A guide wheel on a coil winder turns a light toothed belt, 3 mm pitch and 6 wide, with the belt's teeth on the wheel. The wheel's aluminium core is 31 across and 19 long, and this part is the running surface round it. The tips of the teeth must run 18 mm from the axis, at 12 mm from the core's rear end. The belt moves at 5.1 m/s and presses with up to 36 N. The wheel runs dry beside fine enamelled wire, so it should shed no hard particles. One a machine makes 200 a year.

Teeth that strike bare metal at 5.1 m/s are noisy and wear both sides, so the belt runs on a polyurethane sleeve. It is 36 across, as the belt's path asks, and has a wall of 2.45 over the core.

The bore is 31.1. The 0.1 is room for the glue, which fixes the sleeve along its whole length. It is 18.5 long and covers all but 0.5 of the core, so the belt has plenty of surface to both sides of its 6 mm. Corners are bevelled by 0.6 so that they don't lift or tear.

At 200 a year the sleeve is cast in an open mould. A plain tube suits that: the mould shapes the bevel at its closed end, and the other is cut when the open end is trimmed to length. A worn sleeve can be replaced without a new core.

The part in CadQuery (millimetres):

```python
"""Idler tyre, about the z axis. z = 0 is the middle of the belt; the core's rear end lies at z = -12."""

import cadquery as cq

GLUE_GAP = 0.1
EDGE = 0.6
ROLLER_W = 14
TOP_IDLER_D = 36
TOP_IDLER_CORE = 31
TOP_IDLER_W = 19


def make_idler_tyre():
    low, high = ROLLER_W / 2 - TOP_IDLER_W, ROLLER_W / 2 - 0.5
    return (
        cq.Workplane("XY", origin=(0, 0, low))
        .circle(TOP_IDLER_D / 2)
        .extrude(high - low)
        .faces("<Z or >Z")
        .chamfer(EDGE)
        .cut(
            cq.Workplane("XY", origin=(0, 0, low))
            .circle((TOP_IDLER_CORE + GLUE_GAP) / 2)
            .extrude(high - low)
        )
    )


result = make_idler_tyre()
```
